Above its top tray, the front mast of a delivery robot leans back toward the load to bring the handle within reach. Its tray side there is still open. Axes in mm: x from the centreline, y forward of the drive axle, z above the ground.

- Mast shell: its open edges run in side view through (y 216.5, z 1,090), (130.5, 1,228) and (123.5, 1,243). Its flanks are 124 from the centreline at y 216 and 127 at y 100.
- Bosses in the shell for 3.5 tapping screws end at x ±108, y 243, z 1,104.
- Panel below: face at y 214, upper edge at z 1,081.7.
- Handle: hollow, open underneath at z 1,246. Its rear edge lies at y 106 out to x ±62, then sweeps to y 120 at x ±127.
- A crate reaches y 150 at z 1,185 and must stand clear.
- Hands touch it; no load beyond that. 3,000 a year.

The opening is bent twice, and the handle's hollow underside shows beside it. One ABS moulding closes both, parted along its own bend, with a wall of about 2.5 mm.

Its face continues the panel below at y 214, then follows the mast's edges up to the handle. At the crate's top it stands at y 155, 5 mm clear.

At the top a ledge turns toward the trays and runs under the handle as far as its rear edge. It is 2.5 mm thick at its root, keeps at least 0.3 mm below the handle and stays 1 mm inside its outline, so it closes the hollow without touching.

Only two screws hold it. Their bosses lie deep behind the slope, so wells lead from the face back to them, and 13 mm screws still suffice. Both long edges of the face are bevelled, by 0.8 mm at the foot and about 1.5 mm at the top.

The part in FreeCAD (millimetres):

```python
"""Neck cover. Fitted turned round. It leans back above the top tray and closes the handle from below."""

import math
import FreeCAD as App
import Part
from FreeCAD import Vector

PANEL = 2.5  # wall
GAP = 0.3  # between neighbouring mouldings
DRAFT = math.tan(math.radians(1.5))
MAST = 124  # half width
INNER_Y = 214
SEAM_Y = INNER_Y + PANEL
BOSS_Y = 243
NECK_LOW, NECK_SCREWS = 1082, [(-108, 1104), (108, 1104)]
NECK = ((INNER_Y, 1090), (128, 1228), (121, 1243))  # y and z of the mast's inner face where it leans back
NECK_BEVEL = ((121, 0), (127, 1.6))  # x and depth, along both edges of that face
HANDLE_HALF = 127
HANDLE_LOW = 1246
HANDLE_REAR = 106
HANDLE_CREASE = 62
HANDLE_SWEEP = 14


def polygon(points):
    """A closed wire through the points."""
    return Part.makePolygon(points + points[:1])


def peg(at, way, d0, d1, length):
    """A boss, pin or hole from a point along a direction, with its diameter at each end."""
    if d0 == d1:
        return Part.makeCylinder(d0 / 2, length, at, way)
    return Part.makeCone(d0 / 2, d1 / 2, length, at, way)


def across(points, half=300):
    """A (y, z) outline extruded to both sides along x."""
    side = Part.Face(polygon([Vector(-half, y, z) for y, z in points]))
    return side.extrude(Vector(2 * half, 0, 0))


def mast_section(y):
    """The mast's upright flanks at this y, up to the handle. It narrows outward by the draft."""
    half, top = MAST + (y + SEAM_Y) * DRAFT, HANDLE_LOW - GAP
    return polygon([Vector(-half, y, 0), Vector(half, y, 0), Vector(half, y, top), Vector(-half, y, top)])


def neck_side(w, low):
    (y0, z0), (y1, z1), (y2, z2) = NECK
    return [(0, low), (0, 1400), (-y2 - w, 1400), (-y2 - w, z2 + w / 4), (-y1 - w, z1 + w / 4), (-y0 - w, z0 + w / 4), (-y0 - w, low)]


def neck(w, low=0):
    """All that lies on the trays' side of the mast's inner face, or of a face w behind it."""
    return across(neck_side(w, low))


def inner_cups(spots, w, deep):
    """Screw wells that reach from this cover's face to the bosses of the mast shell."""
    return [peg(Vector(x, PANEL - w - BOSS_Y, z), Vector(0, 1, 0), 8 + 1.6 * w, 8 + 1.6 * w + 2 * DRAFT * deep, deep + w / 2) for x, z in spots]


def handle_plan(w, z, depth):
    """The handle from above: a flat middle between two swept wings, carried forward to y 240 and extruded down from z."""
    half, rear = HANDLE_HALF - w, HANDLE_REAR + w
    points = [(-half, rear + HANDLE_SWEEP), (w - HANDLE_CREASE, rear), (HANDLE_CREASE - w, rear), (half, rear + HANDLE_SWEEP), (half, 240), (-half, 240)]
    plan = Part.Face(polygon([Vector(x, y, z) for x, y in points])).extrude(Vector(0, 0, -depth))
    corners = [e for e in plan.Edges if abs(e.CenterOfMass.y - rear - HANDLE_SWEEP) < 1e-4]
    return plan.makeFillet(9 - w, corners)


cover = neck(PANEL, NECK_LOW)
cover = cover.common(Part.makeLoft([mast_section(y) for y in (-230, -90)], True, True))
cover = cover.fuse(inner_cups(NECK_SCREWS, PANEL, 50)).removeSplitter()
cover = cover.cut(inner_cups(NECK_SCREWS, 0, 50))
cover = cover.cut(neck(0))
for s in (-1, 1):
    bevel = [polygon([Vector(s * x, y, z) for y, z in neck_side(deep, 0)]) for x, deep in NECK_BEVEL]
    cover = cover.cut(Part.makeLoft(bevel, True, True))
cover = cover.cut([peg(Vector(x, -BOSS_Y, z), Vector(0, 1, 0), 3.9, 3.9, PANEL) for x, z in NECK_SCREWS])

# lip under the handle, thinner toward its free edge
lip_y, lip_top, less = -NECK[2][0] - 1, HANDLE_LOW - GAP, 16 * DRAFT
lip = across([(lip_y, lip_top - PANEL), (lip_y, lip_top), (lip_y + 16, lip_top - less), (lip_y + 16, lip_top - PANEL + less)])
lip = lip.common(handle_plan(1, HANDLE_LOW, 10).rotated(Vector(0, 0, 0), Vector(0, 0, 1), 180))

result = cover.fuse(lip).removeSplitter()
Part.show(result)
```
